- Job: takes the M12 stud of a levelling foot and passes a bench machine's weight into its frame.
- Datum: the stud's axis and the underside of the frame tube.
- Frame: steel tube 40 x 40 mm with a 1.5 mm wall. Its side faces lie 24.5 mm outboard and 15.5 mm inboard of the axis. A 13 mm hole lets the stud rise into the tube.
- A lock nut, 18 mm across flats, tightens against the part from below.
- Room: a thin cover on the tube's underside leaves an opening of 70 x 54 mm round the axis, the 70 along the tube. A side skin stands 24.5 mm outboard.
- Load: 600 N upward, when a 120 kg machine rocks on two feet, and side pushes as it is shifted.
- Dry workshop; the frame is painted.
- 800 a year.

The tube's wall is 1.5 mm, less than one pitch of an M12 thread (1.75 mm), so the thread needs a plate of its own. I make it 8 mm thick, which gives four and a half turns. The 600 N is then a light load, and the lock nut has a firm face to pull against.

The plate is S235, so it can be welded to the tube and painted with the frame. It measures 60 x 44 mm with the thread in the middle. Along the tube, 60 mm gives the welds length against side pushes. Across it, the plate stands 6.5 mm proud of the tube's inboard face, which leaves a ledge for a fillet weld. Outboard it stops 2.5 mm short of the skin.

It is laser-cut, tapped and tumbled. The thread is masked before the frame is coated.

The part in FreeCAD (millimetres):

```python
"""Foot plate."""

import FreeCAD as App
import Part
from FreeCAD import Vector

FOOT_PLATE = (60, 44, 8)

length, width, thickness = FOOT_PLATE
plate = Part.makeBox(length, width, thickness, Vector(-length / 2, -width / 2, -thickness))
hole = Part.makeCylinder(12 / 2, thickness, Vector(0, 0, -thickness))

result = plate.cut(hole)
Part.show(result)
```
